Small pegs join a removable laptop stop to the top of a lap desk. One end of each is glued for good into a 4.6 mm hole, 14 mm deep, in the stop. The other end is pushed by hand into a 4.4 mm hole through the top, which is 10 mm thick and closed underneath by a frame rail when the desk is level. The peg must grip well enough that the stop does not drop out, yet pull free by hand many times. On the steepest slope the laptop pushes sideways with about 11 N on each peg. Two pegs go into every stop: 60,000 a year.

A solid peg would be either loose or jammed in a wooden hole, since both change a little with moisture. I take 4.5 mm bamboo dowel, 0.1 mm larger than the hole in the top, and slit it so that its halves spring together.

The length is 23 mm: 14 mm in the stop and 9 mm standing out, which stays 1 mm clear of the rail under the top.

The slit is 0.5 mm wide and 14 mm long. It runs 5 mm past the surface of the stop, and the remaining 9 mm, two diameters, stays solid for the glue. The tip is rounded to 1.5 mm to find the hole.

Across the slit, 13.7 mm² of wood carries the 11 N, which is 0.8 MPa in shear. Bending is harder on the peg, as the laptop's edge pushes on the stop some 10 mm above the top: 11 N × 10 mm is 110 N·mm. At worst the halves bend separately, with a section modulus of 3.3 mm³ between them, which gives 33 MPa, about a third of the 100 MPa or so that bamboo bears along the grain. The pull needed to free the stop has to be tested.

The peg is sawn from rod, rounded and slit.

CAD program (FreeCAD, mm):

```python
"""Peg."""

import FreeCAD as App
import Part
from FreeCAD import Vector

peg_d, peg_out, peg_tip = 4.5, 9, 1.5           # 0.1 tight in the top's holes
peg_in, slit_w, slit_l = 14, 0.5, 14            # glued at its solid end; the slit end springs

peg_l = peg_in + peg_out

peg = Part.makeCylinder(peg_d / 2, peg_l)
tip_edges = [e for e in peg.Edges if e.BoundBox.ZMin > peg_l / 2]
peg = peg.makeFillet(peg_tip, tip_edges)

slit = Part.makeBox(2 * peg_d, slit_w, slit_l, Vector(-peg_d, -slit_w / 2, peg_l - slit_l))
peg = peg.cut(slit)

result = peg
Part.show(result)
```
